The mains inlet of a cap press sits behind the right-hand end of its frame. It needs a cover that carries the inlet and stays on while the drive next to it is serviced under its own cover.

Measure from the joint between the two covers (x, to the right), from the rear face of the frame's plate (back) and from the underside of the lid (down).

- The lid overhangs to x 154 and at least 74 mm back. The plate reaches 95 mm down.
- Two posts, tapped M5, end 69.5 mm back: one at x 15, 7 down, the other at x 125, 74 down.
- The inlet is a C14 unit with switch, facing rearward, centred at x 122, 37 down. It snaps into a 27.5 x 47.5 mm opening in a 1.5 mm panel, and a plug is pushed in and pulled out by hand.
- Two pieces are welded to the inside of the cover's rear wall: an M4 earth stud at x 102, 70 down, and a shield of 1.5 mm sheet between the inlet's terminals and the drive, at x 89, from 6 to 62 down and from 22 to 69.5 back.

Air should get in, fingers should not. 150 machines a year, one cover each.

Because the drive's cover has to come away alone, this one has its own two screws and ends 0.5 mm short of the joint.

The inlet's snaps settle the sheet: 1.5 mm steel, laser cut, folded and powder coated. The 27.5 x 47.5 mm opening is cut in the same pass as the outline.

The cover is a tray 144.5 mm wide, 71 deep and 86 high. Rear wall, floor and right end wall are folded from one blank. The top stays open because the lid closes it, and the left side because the neighbouring cover carries on there. The front edges meet the frame's plate.

With the drive's cover off, the left side lies open towards the inlet's terminals, and some of them stay live when its switch is off. The shield blocks the straight reach, but leaves about 22 mm open in front of it and below it, enough for a finger. So the mains plug must be pulled before the drive's cover comes off, and that cover needs a label that says so.

A loose live wire could touch the steel, so the inlet's earth is wired to the stud. Stud and shield are welded on before coating, and the stud is masked. The shield's flange, 17.5 mm wide, is spot-welded to the rear wall on the side away from the inlet.

The rear wall lies on the two posts, with 5.5 mm holes for M5 screws. The lower post stands 37 mm under the inlet's centre, so it backs the wall close to where the plug is pushed in.

Twelve slots in the end wall pass air. At 2.5 mm wide they keep fingers out.

CAD program (FreeCAD, mm):

```python
"""Inlet cover.

In the finished solid x is 200 at the joint between the two covers. y is 0 at the rear wall's outer face,
71 back from the frame's plate, and grows to the rear. z is 0 under the floor, 86 below the lid, and points up.
The places of beam, posts, inlet, shield and stud in the constants count from the press's pivot axis and from the bench.
"""

import FreeCAD as App
import Part
from FreeCAD import Vector

SIDES = (1, -1)
PLATE_T = 5
BEAM_Y = 112
BEAM_TOP = 405
BEAM_BACK = BEAM_Y + PLATE_T
COVER_T = 1.5
REAR_COVER_HALF, REAR_COVER_Y, REAR_COVER_Z = 345, 188, 319
END_VENT, END_VENTS_AT, END_VENT_GRID = (14, 2.5), (-32, 41), (22, 12, 2, 6)
INLET_CUT_OUT = (27.5, 47.5)
COVER_SEAM = 200
COVER_POSTS = [post for s in SIDES for post in ((s * 325, 331), (COVER_SEAM + s * 15, 398))]
INLET_AT = (322, 368)
SHIELD_X, SHIELD_Y, SHIELD_Z = 289, 139, (343, 399)
COVER_EARTH = (302, 335)


def folded(t, r, start, corner, end):
    """The section of a sheet t thick, bent square at the outer corner with the inside radius r."""
    a, b = (start - corner).normalize(), (end - corner).normalize()
    middle = (a + b).normalize()
    outer = r + t
    centre = corner + (a + b) * outer
    a_out, b_out = corner + a * outer, corner + b * outer
    a_in, b_in = centre - b * r, centre - a * r
    return Part.Face(Part.Wire([
        Part.LineSegment(start, a_out).toShape(),
        Part.Arc(a_out, centre - middle * outer, b_out).toShape(),
        Part.LineSegment(b_out, end).toShape(),
        Part.LineSegment(end, end + a * t).toShape(),
        Part.LineSegment(end + a * t, b_in).toShape(),
        Part.Arc(b_in, centre - middle * r, a_in).toShape(),
        Part.LineSegment(a_in, start + b * t).toShape(),
        Part.LineSegment(start + b * t, start).toShape(),
    ]))


def end_vent(x, y, z, depth):
    """A slot along y, centred on (y, z), that runs from x along +x."""
    length, width = END_VENT
    r = width / 2
    h = length / 2 - r
    p1, p2 = Vector(x, y - h, z - r), Vector(x, y + h, z - r)
    p3, p4 = Vector(x, y + h, z + r), Vector(x, y - h, z + r)
    face = Part.Face(Part.Wire([
        Part.LineSegment(p1, p2).toShape(),
        Part.Arc(p2, Vector(x, y + h + r, z), p3).toShape(),
        Part.LineSegment(p3, p4).toShape(),
        Part.Arc(p4, Vector(x, y - h - r, z), p1).toShape(),
    ]))
    return face.extrude(Vector(depth, 0, 0))


def beam_cover():
    """The tray from the seam to the right end of the beam."""
    half, deep, high, relief = REAR_COVER_HALF, BEAM_BACK - REAR_COVER_Y, BEAM_TOP - REAR_COVER_Z, 2 * COVER_T + 0.5
    seam = COVER_SEAM + 0.5
    walls = folded(COVER_T, COVER_T, Vector(half, deep, relief), Vector(half, 0, relief), Vector(seam, 0, relief))
    walls = walls.extrude(Vector(0, 0, high - relief))
    floor = folded(COVER_T, COVER_T, Vector(seam, deep, 0), Vector(seam, 0, 0), Vector(seam, 0, 10))
    floor = floor.extrude(Vector(half - relief - seam, 0, 0))
    tray = walls.fuse(floor).removeSplitter()

    cuts = []
    dy, dz, columns, rows = END_VENT_GRID
    for i in range(columns):
        for j in range(rows):
            y = END_VENTS_AT[0] + (i - (columns - 1) / 2) * dy
            z = END_VENTS_AT[1] + (j - (rows - 1) / 2) * dz
            cuts.append(end_vent(half - 3, y, z, 5))
    for x, z in COVER_POSTS:
        if x > seam:
            cuts.append(Part.makeCylinder(5.5 / 2, 10, Vector(x, -5, z - REAR_COVER_Z), Vector(0, 1, 0)))
    return tray.cut(cuts)


def inlet_shield():
    """The sheet between the inlet's terminals and the drive, with its flange on the rear wall."""
    x, z = SHIELD_X + COVER_T, SHIELD_Z[0] - REAR_COVER_Z
    shield = folded(COVER_T, COVER_T, Vector(x, SHIELD_Y - REAR_COVER_Y, z), Vector(x, -COVER_T, z), Vector(x - 17.5, -COVER_T, z))
    return shield.extrude(Vector(0, 0, SHIELD_Z[1] - SHIELD_Z[0]))


def earth_stud():
    """An M4 x 12 weld stud with its flange, inside the rear wall."""
    foot, way = Vector(COVER_EARTH[0], -COVER_T, COVER_EARTH[1] - REAR_COVER_Z), Vector(0, -1, 0)
    flange = Part.makeCylinder(5.5 / 2, 1, foot, way)
    return flange.fuse(Part.makeCylinder(4 / 2, 12, foot, way)).removeSplitter()


# IEC 60320 C14 inlet
width, height = INLET_CUT_OUT
inlet = Part.makeBox(width, COVER_T, height,
                     Vector(INLET_AT[0] - width / 2, -COVER_T, INLET_AT[1] - REAR_COVER_Z - height / 2))
inlet = inlet.makeFillet(1, [e for e in inlet.Edges if abs(e.Length - COVER_T) < 1e-6])

result = beam_cover().cut(inlet).fuse([inlet_shield(), earth_stud()]).removeSplitter()
Part.show(result)
```
